This cap closes a polypropylene specimen vial stored at −196 °C; it is autoclaved loose at 121 °C. Datum: z = 0 is the lowest plane its skirt may reach when shut.
- Neck: rim at z 7.2, 10.6 mm outside. Right-hand ridges, two starts, lead 4 mm, z 0.55 to 5.55, 11.6 mm over crests, 1.0 wide at the root, 30° flanks, middles crossing +x at z 2.55 and 4.55.
- Elastomer liner, fused in: 10.8 mm across, z 7.0 to 8.0, with an edge lip down to z 6.7, top edge radius 0.3. It is injected from above through the roof; its stud is 1.6 mm at z 8.0, widening 0.5 per mm.
- Turned with up to 200 N mm by fingers or a six-point bit: 9.2 mm over points, hollows of 1.4 radius, 7.6 across, reaching 4 mm below the top.
- Holds a 9.9 × 0.8 mm colour disc, pressed in.
- Axial pull 50 N, from the liner's squeeze and 95 kPa inside the vial.
- Room: 13.5 mm across, 17 high.
- 5 million yearly.

Cold decides the material. HDPE shrinks more than the polypropylene neck, so the cap should not slacken at −196 °C; in return it is near its limit at 121 °C, which needs a test.

It is injection moulded on a core that unscrews. The thread grooves reach 11.8 mm and the ridges between them 10.8, giving 0.1 mm of play a side. The liner's pocket is also 10.8 mm, so the core's tip passes the thread. The grooves sit high enough for their lower flanks to bear under the neck's ridges.

That leaves a skirt of about 0.65 mm, so the 132 grip grooves are only 0.08 mm deep. The foot band is 13.3 mm across.

A 1.2 mm roof carries the stud's hole. Above it a star socket, 9.4 mm across with its floor 4.55 below the cap's top, clears the bit and opens upward with 1° of draft. The disc drops into a 10 mm seat and snaps under a bead of about 0.1 mm.

CAD program (FreeCAD, mm):

```python
"""Cap."""

import FreeCAD as App
import Part
from FreeCAD import Vector
from math import acos, cos, pi, radians, sin, tan

HEIGHT = 45.9
EDGE_R, CORNER_R = 0.15, 0.3
DRAFT = 1
TAPER = tan(radians(DRAFT))
TUBE_H = 39.35
NECK_D = 10.6
PITCH, STARTS = 2, 2
LEAD = PITCH * STARTS
THREAD_Z = 32.7
RIDGE_W, RIDGE_H, FLANK, RUN_OUT = 1, 0.5, 30, 0.4
PLAY = 0.1  # a side, at crest and root; the flanks overlap by 0.4
CREST_D = NECK_D + 2 * RIDGE_H
GROOVE_W = PITCH - RIDGE_W + 2 * RIDGE_H * tan(radians(FLANK))  # in the skirt: it leaves ridges like the neck's
GROOVE_LIFT = (GROOVE_W - RIDGE_W) / 2 + PLAY * tan(radians(FLANK))  # its lower flank bears under the neck's ridge
CAP_H = 13.75
CAP_Z = HEIGHT - CAP_H
OVERLAP = TUBE_H - CAP_Z
BAND_D, BAND_H = 13.3, 1  # under the 13.5 that a cryobox allows a cap
SKIRT_D, SKIRT_TOP_D, SKIRT_H, SKIRT_R = 13.2, 13, 9.3, 0.3
CROWN_D, CROWN_TOP_D = 11.9, 11.8
RIBS, GROOVE_DEPTH = 132, 0.08
SKIRT_BORE_D, POCKET_D = CREST_D + 2 * PLAY, NECK_D + 2 * PLAY
ROOF, ENTRY_H, ENTRY_W = 1.2, 0.5, 0.15  # skirt and seat have the same lead-in
SEAT_D, SEAT_H, LEDGE_D = 10, 1.5, 8.8  # a colour insert lies flat on the lobes, whose tips lead a bit in
BEAD, BEAD_H = 0.12, 0.2  # an insert of 9.9 x 0.8 snaps under it; its back is a ramp that strips off the pin
SOCKET_D, LOBES, LOBE_D, LOBE_AT, LOBE_R = 9.4, 6, 2.6, 5.2, 0.5  # star socket for a capper's bit
LINER, SQUEEZE = 1, 0.2  # 50 Shore A
LAND = 1  # plain pocket under the liner: it shuts on the core for the second shot, and backs the rim
STUD_D, STUD_TOP_D = 1.6, 2.2  # feeds the seal through the roof and keys it there
SEAL_Z = OVERLAP - SQUEEZE
CEILING_Z = SEAL_Z + LINER
POCKET_Z = SEAL_Z - LAND
SOCKET_Z = CEILING_Z + ROOF
ORIGIN, Z_AXIS = Vector(0, 0, 0), Vector(0, 0, 1)


def outline(*points):
    """Closed wire through points (r, z) on the XZ plane."""
    return Part.makePolygon([Vector(r, 0, z) for r, z in points + points[:1]])


def corner(solid, r, z):
    """Circular edges of that radius at that height."""
    return [e for e in solid.Edges if isinstance(e.Curve, Part.Circle)
            and abs(e.Curve.Radius - r) < 1e-4 and abs(e.Curve.Center.z - z) < 1e-4]


def thread(root_d, width, height, lift=0):
    """Ridges of that width on that root, from z = 0 to height, which run out at both ends."""
    past = 0.1
    root_r, crest_r = root_d / 2, root_d / 2 + RIDGE_H
    foot, tip = (width / 2 - h * tan(radians(FLANK)) for h in (-past, RIDGE_H + past))
    helix = Part.makeHelix(LEAD, 2 * LEAD, root_r)
    profile = outline((root_r - past, -foot), (crest_r + past, -tip), (crest_r + past, tip), (root_r - past, foot))
    ridge = Part.Wire(helix).makePipeShell([profile], True, True).translated(Vector(0, 0, lift - PITCH))
    limits = outline((root_r - 2 * past, 0), (crest_r, RUN_OUT), (crest_r, height - RUN_OUT), (root_r - 2 * past, height))
    ridge = ridge.common(Part.Face(limits).revolve(ORIGIN, Z_AXIS, 360))
    return [ridge.rotated(ORIGIN, Z_AXIS, i * 360 / STARTS) for i in range(STARTS)]


def star(z, grow=0):
    """Outline of the star socket at that height, grown by that much."""
    socket_r, tip_r, tip_at = SOCKET_D / 2 + grow, LOBE_R + grow, SOCKET_D / 2 - LOBE_R
    angle = acos((LOBE_AT**2 + tip_at**2 - (LOBE_D / 2 + LOBE_R)**2) / (2 * LOBE_AT * tip_at))
    outward = Vector(cos(angle), -sin(angle), 0)
    tip = outward * tip_at + Vector(0, 0, z)
    inward = (Vector(LOBE_AT, 0, z) - tip).normalize()
    a = tip + outward * tip_r
    b = tip + (outward + inward).normalize() * tip_r
    c = tip + inward * tip_r
    d, e, f = (Vector(p.x, -p.y, p.z) for p in (c, b, a))
    middle, end = pi / LOBES, 2 * pi / LOBES - angle
    arcs = [
        Part.Arc(a, b, c).toShape(),
        Part.Arc(c, Vector(LOBE_AT - LOBE_D / 2 + grow, 0, z), d).toShape(),
        Part.Arc(d, e, f).toShape(),
        Part.Arc(f, Vector(socket_r * cos(middle), socket_r * sin(middle), z),
                 Vector(socket_r * cos(end), socket_r * sin(end), z)).toShape(),
    ]
    return Part.Wire([arc.rotated(ORIGIN, Z_AXIS, 90 + i * 360 / LOBES) for i in range(LOBES) for arc in arcs])


bead_z, seat_z, funnel = CAP_H - ENTRY_H, CAP_H - SEAT_H, LEDGE_D / 4
section = outline(
    (SKIRT_BORE_D / 2 + ENTRY_W, 0), (BAND_D / 2, 0), (BAND_D / 2 - BAND_H * TAPER, BAND_H), (SKIRT_D / 2, BAND_H),
    (SKIRT_TOP_D / 2, SKIRT_H), (CROWN_D / 2, SKIRT_H), (CROWN_TOP_D / 2, CAP_H),
    (SEAT_D / 2 + ENTRY_W, CAP_H), (SEAT_D / 2 - BEAD, bead_z), (SEAT_D / 2, bead_z - BEAD_H),
    (SEAT_D / 2, seat_z), (LEDGE_D / 2, seat_z), (funnel, seat_z - funnel), (0, seat_z - funnel),
    (0, CEILING_Z), (POCKET_D / 2, CEILING_Z), (POCKET_D / 2, ENTRY_H + RUN_OUT),
    (SKIRT_BORE_D / 2, ENTRY_H))
cap = Part.Face(section).revolve(ORIGIN, Z_AXIS, 360)
cap = cap.makeFillet(SKIRT_R, corner(cap, SKIRT_TOP_D / 2, SKIRT_H))
cap = cap.makeFillet(CORNER_R, corner(cap, POCKET_D / 2, CEILING_Z))
edges = []
for r, z in ((CROWN_D / 2, SKIRT_H), (CROWN_TOP_D / 2, CAP_H), (SEAT_D / 2 - BEAD, bead_z), (SEAT_D / 2, seat_z)):
    edges += corner(cap, r, z)
cap = cap.makeFillet(EDGE_R, edges)

# Thread: its grooves are open to the mouth and run out under the pocket, so that the core unscrews
for ridge in thread(POCKET_D, GROOVE_W, POCKET_Z, THREAD_Z - CAP_Z + GROOVE_LIFT):
    cap = cap.cut(ridge)

# Star socket
socket = Part.makeLoft([star(SOCKET_Z), star(CAP_H, (CAP_H - SOCKET_Z) * TAPER)], True, True)
socket = socket.makeFillet(CORNER_R, [e for e in socket.Edges if e.CenterOfMass.z < SOCKET_Z + 0.01])
cap = cap.cut(socket)

# Hole for the seal's stud
cap = cap.cut(Part.makeCone(STUD_D / 2, STUD_TOP_D / 2, ROOF, Vector(0, 0, CEILING_Z)))

# Grip ribs, left between V-grooves that follow the skirt's taper
square = Part.makePolygon([Vector(SKIRT_D / 2 + x * GROOVE_DEPTH, y * GROOVE_DEPTH, BAND_H)
                           for x, y in ((1, 0), (0, 1), (-1, 0), (0, -1), (1, 0))])
groove = Part.Face(square).extrude(Vector((SKIRT_TOP_D - SKIRT_D) / 2, 0, SKIRT_H - BAND_H))
cap = cap.cut([groove.rotated(ORIGIN, Z_AXIS, i * 360 / RIBS) for i in range(RIBS)])

result = cap
Part.show(result)
```
